- Job: a lever in a stacker's side wall that turns a cam's push into the opening of a plate-holding dog. 1,600 a year, indoors.
- Datum: the pivot axis, midway along the bay; y points to the wall, z up.
- Pivot: a 3 mm rod through a bay 100 mm long. The wall's face is at y = 5, and a passing carrier's edge at y = -5.5.
- Cam: touches the lever's inner side at z = -41.5, at least from x = -5.5 to 5.5. Its face moves from y = -3 to y = 3.
- Deck: z = -11 to -19, with an opening 14 mm (x) by 10 mm (y) on the datum.
- Below the deck: beside the lever stands a bearing block from x = 5.7 or, on the machine's other side, a motor from x = -6.
- Light barrier, in one bay of each wall, from 24 mm beside the datum to one end of the bay: stands out to y = 3.8 from z = -2 to 16, and to y = -2 from z = 11 to 16.
- Dog: its tail ends at z = 20, outer face at y = 0.5, behind a slot 10 mm wide from z = 17 to 25.5. Push it at least 2 mm inward.
- Return spring: 4 mm outside, 8 mm long when fitted, from y = 8 at z = -6.5; about 2 N.
- A jammed cam can push with 17 N at mid-throw, and with more toward either end: its motor gives up to 0.05 N m, on an eccentric 3 mm off its shaft.

The lever needs a long, steady bearing on the rod, one arm down to the cam and one up to the dog. I mill it from 6061-T6 plate, from both sides.

The body is 99.4 mm long, which leaves 0.6 mm of play in the bay, and 6 mm thick. A 3.1 mm hole that long would wander. A channel 4.7 mm deep therefore frees the rod along the middle, and only the 8 mm lugs at the ends are reamed. The channel's floor is 1.3 mm, and the web between the window and the spring's pocket 1.25 mm.

The tail is 10 mm wide and 3.5 mm thick, with its inner face at y = -3 where the cam starts. It reaches 45 mm down, past the contact. Six millimetres there turn the lever about 8.4°. The finger, 8 mm wide to enter the 10 mm slot, reaches 22.5 mm up, and its top swings about 3.3 mm inward. It starts 0.5 mm clear of the dog.

The finger's root, 8 x 2 mm, is the section to watch in a jam. The finger meets the dog at z = 21.5, about 1 mm into the cam's travel, where the cam can push with 23 N. That makes 44 N at the dog, 11.5 mm above the root, and 96 MPa in it; 6061-T6 yields at about 240 MPa. The same jam bends the channel's floor, 75 mm long without the window, with about 45 MPa. A dog that sticks later can meet a harder push: the root yields at about 55 N from the cam, which the cam can reach only in the last 0.15 mm of its travel.

A pocket 4.5 mm wide and 3 mm deep seats the spring. A small window crosses the body's middle.

CAD program (FreeCAD, mm):

```python
"""Rocker. About its pivot; y points to the wall."""

import math
import FreeCAD as App
import Part
from FreeCAD import Vector

sides = (-1, 1)  # toward -x and +x
lead_in = 0.3
tight_r = 1.6  # inside corners left by the 3 mm cutter
bay_l = 100  # length of the bay that the lever turns in
pivot_hole = 3.1
rocker_l, rocker_w, rocker_t, rocker_lug = bay_l - 0.6, 20, 6, 8
finger_w, finger_t, finger_up = 8, 2, 22.5
tail_w, tail_t, tail_down = 10, 3.5, 45
rocker_window, rocker_channel = (8, 7), (5, 4.7)
spring_down, spring_seat_d, spring_seat = 6.5, 4.5, 3


def outline(points):
    """A face from corners (x, z, radius)."""
    corners, runs = [Vector(x, 0, z) for x, z, r in points], []
    for k, point in enumerate(points):
        here, r = corners[k], point[2]
        if not r:
            runs.append([here])
            continue
        back = (corners[k - 1] - here).normalize()
        on = (corners[(k + 1) % len(points)] - here).normalize()
        half = back.getAngle(on) / 2
        middle = (back + on).normalize()
        runs.append([here + back * (r / math.tan(half)), here + middle * (r / math.sin(half) - r), here + on * (r / math.tan(half))])
    edges = []
    for run, after in zip(runs, runs[1:] + runs[:1]):
        if len(run) == 3:
            edges.append(Part.Arc(*run).toShape())
        if (after[0] - run[-1]).Length > 1e-6:
            edges.append(Part.LineSegment(run[-1], after[0]).toShape())
    return Part.Face(Part.Wire(edges))


def prism(face, start, end):
    """Extrudes a face along y; it is drawn in (x, z)."""
    return face.translated(Vector(0, start, 0)).extrude(Vector(0, end - start, 0))


def panel(us, vs, r=0):
    (u0, u1), (v0, v1) = us, vs
    return outline([(u0, v0, r), (u1, v0, r), (u1, v1, r), (u0, v1, r)])


def about(middle, size):
    return middle - size / 2, middle + size / 2


def seat(place, way, d, depth):
    """A reamed hole with a lead-in."""
    hole = Part.makeCylinder(d / 2, depth, place, way)
    mouth = Part.makeCone(d / 2 + lead_in, d / 2, lead_in, place, way)
    return hole.fuse(mouth)


back = rocker_t / 2
rocker = Part.makeBox(rocker_l, rocker_t, rocker_w, Vector(-rocker_l / 2, -back, -rocker_w / 2))
for w, reach, ys in ((finger_w, finger_up, (back - finger_t, back)), (tail_w, -tail_down, (-back, tail_t - back))):
    root = math.copysign(rocker_w / 2, reach)
    half = [(w, 0, 0), (w, root, 0), (w / 2, root, tight_r), (w / 2, reach, 1)]
    rocker = rocker.fuse(prism(outline(half + [(-x, z, r) for x, z, r in half[::-1]]), *ys))
rocker = rocker.removeSplitter()

rocker = rocker.cut(prism(panel(about(0, rocker_l - 2 * rocker_lug), about(0, rocker_channel[0]), tight_r), back - rocker_channel[1], back))
rocker = rocker.cut(prism(panel(about(0, rocker_window[0]), about(0.5, rocker_window[1]), tight_r), -back, back))
rocker = rocker.cut(Part.makeCylinder(spring_seat_d / 2, spring_seat, Vector(0, back, -spring_down), Vector(0, -1, 0)))
for s in sides:
    rocker = rocker.cut(seat(Vector(s * rocker_l / 2, 0, 0), Vector(-s, 0, 0), pivot_hole, rocker_lug + tight_r))  # through the channel's round corners

result = rocker
Part.show(result)
```
